Inside a robot's forearm, a long shaft takes the drive for the tool's roll from the elbow to the wrist. It runs within another shaft that turns at its own speed.

Positions forward from the elbow axis:

- Rear bearing, 10 mm bore, 103–111; front bearing, 10 mm bore, 690–695. The shaft needs 0.5 mm of end float.
- Rear gear: keyed hub, 10 mm bore, 111.5–136.
- Front gear: shrunk on, 10 mm bore, 674–689.5.
- A seal with a 12 mm lip runs on the shaft at 139.5–142.5.
- The outer shaft's 14 mm bore surrounds it from 142.5 to 670, and they must not touch.
- Peak torque 3.4 N·m, with 320 N of side force at the front gear; up to 880 rpm.
- 1,000 a year.

The real limit is the 14 mm bore round the shaft, since twist and bow both fall with diameter. At 12 mm the gap is 1 mm all round, and the gears are estimated to bow the shaft by up to 0.8. A 13 mm shaft would bow 0.8 × (12/13)⁴ = 0.58 mm in a gap of 0.5, and rub.

At peak torque the 538 mm middle twists 3,440 × 538 / (80,000 × 2,036) = 0.011 rad, or 0.65°.

The ends step down to 10 mm, which gives each gear a shoulder to seat against. The shaft is 591 mm long and stops 0.5 mm short at each bearing's outer side for float. A 3 × 12 mm key seat, 1.8 deep, lies under the rear gear.

It starts as drawn 42CrMo4 bar, is turned only at its ends, and is ground all along for seal, bearings and gears.

The part in FreeCAD (millimetres):

```python
"""Shaft 6."""

import FreeCAD as App
import Part
from FreeCAD import Vector

X = Vector(1, 0, 0)
Z = Vector(0, 0, 1)


def steps(start, *rows):
    """Corners (radius, z) of a stepped round; each row is a diameter and the z at which it ends."""
    ends = [start, *(z for _, z in rows)]
    return [(d / 2, z) for (d, _), a, b in zip(rows, ends, ends[1:]) for z in (a, b)]


def turned(outside, lead=0.5):
    """The half section of a turned piece, with a lead-in chamfer on each square outer edge."""
    loop = outside + [(0, outside[-1][1]), (0, outside[0][1])]
    section = []
    for before, here, after in zip(loop[-1:] + loop, loop, loop[1:] + loop[:1]):
        corner = Vector(*here)
        a, b = corner - Vector(*before), Vector(*after) - corner
        size = min(lead, a.Length / 3, b.Length / 3)
        a.normalize()
        b.normalize()
        if here[0] and a.cross(b).z > 0.999 and size > 0.25:
            section += [(p.x, p.y) for p in (corner - a * size, corner + b * size)]
        else:
            section.append(here)
    return section


FLOAT = 0.5  # end float at a shaft's free bearing
SHAFT_6_SEAL_BORE = 12
WHEEL_6_END = 136
BEARING_FACE = 111
TUBE_END = 690
SUN_6_START = 674
KEY_6_WIDTH, KEY_6_LENGTH, KEY_6_SHAFT, KEY_6_AT = 3, 12, 10, 124
KEY_SEAT = 0.6  # of the key's height, in the shaft
SHAFT_6 = turned(steps(BEARING_FACE - 8 + FLOAT, (10, WHEEL_6_END), (SHAFT_6_SEAL_BORE, SUN_6_START), (10, TUBE_END + 5 - FLOAT)))


def spun(section):
    """A half section (radius, z) revolved about Z."""
    points = [Vector(r, 0, z) for r, z in section]
    return Part.Face(Part.makePolygon(points + points[:1])).revolve(Vector(0, 0, 0), Z, 360)


def key_shape(width, length, at, level):
    """The outline of a round-ended key along Z, square to X at a level."""
    r = width / 2
    low, high = at - length / 2, at + length / 2
    a, b = Vector(level, -r, low + r), Vector(level, r, low + r)
    c, d = Vector(level, r, high - r), Vector(level, -r, high - r)
    return Part.Face(Part.Wire([
        Part.Arc(a, Vector(level, 0, low), b).toShape(),
        Part.LineSegment(b, c).toShape(),
        Part.Arc(c, Vector(level, 0, high), d).toShape(),
        Part.LineSegment(d, a).toShape(),
    ]))


key_floor = KEY_6_SHAFT / 2 - KEY_SEAT * KEY_6_WIDTH
key_seat = key_shape(KEY_6_WIDTH, KEY_6_LENGTH, KEY_6_AT, key_floor).extrude(X * (KEY_6_SHAFT - key_floor))

result = spun(SHAFT_6).cut(key_seat)
Part.show(result)
```
